When a centrifuge's rotor bursts, its four carriers alone release up to 16 kJ, and fragments could leave through the gap between the steel armour round the bowl and the lid above it. Design the part under the lid that narrows this gap: the armour is 256 mm in outer radius, with an inward lip to radius 237, and its top edge is 298.3 mm above the bench; over 50°, where pipes pass, the lip is left out and the top edge has two notches, 30 and 12 mm wide, down to 263 and 272 mm above the bench; the lid's plate is 4.76 mm mild steel with its underside at 330 mm. The part sits on the plate, centred on the spindle, in a dry space between a foam disc of radius 230 mm and a plastic liner whose wall curves up from radius 241 mm and whose floor lies at 314 mm, which it must not touch; the yearly number is 2,000.

Fragments fly outward and may climb over the armour, so the lid needs a steel edge that hangs down towards it. A closed hoop suits this, because a blow from inside stretches it as well as bending it.

It is rolled from 6.35 x 12.7 mm flat bar, closed by a weld and welded under the lid's plate. S235 is chosen because it bends and welds easily to the mild steel plate. The powder coat follows the welding.

The liner leaves 330 - 314 = 16 mm of height, and the bar fills 12.7 mm of it, which leaves 3.3 mm. A 15.875 mm bar would touch the liner: the bar's width tolerance and the pull of the welds take more than the 0.125 mm that it leaves. The open gap falls from 330 - 298.3 = 31.7 mm to 330 - 12.7 - 298.3 = 19 mm; the higher bar would bring it to 15.8 mm, but has no room.

With a mean radius of 236 mm, the hoop stands above the inner edge of the armour's lip, except over the 50° where the lip is left out. At the deeper notch there, the gap under the hoop is 317.3 - 263 = 54 mm, so the burst tests must cover that side too. It clears the foam by 2.8 mm and ends 2 mm inside the radius where the liner's wall starts to curve up. Whether it holds fragments back is to be shown by burst tests.

The part in OpenSCAD (millimetres):

```openscad
// Lid ring. z = 0 is its free lower edge; its upper edge is welded to the lid's plate.

$fn = 360;

ARMOUR = 6.35;
LID_RING_R = 236;
LID_RING_H = 12.7;  // ends 3.3 above the liner's floor

eps = 0.01;

bore = 2 * LID_RING_R - ARMOUR;
d = 2 * LID_RING_R + ARMOUR;
h = LID_RING_H;

difference() {
    cylinder(d = d, h = h);
    translate([0, 0, -eps])
        cylinder(d = bore, h = h + 2 * eps);
}
```
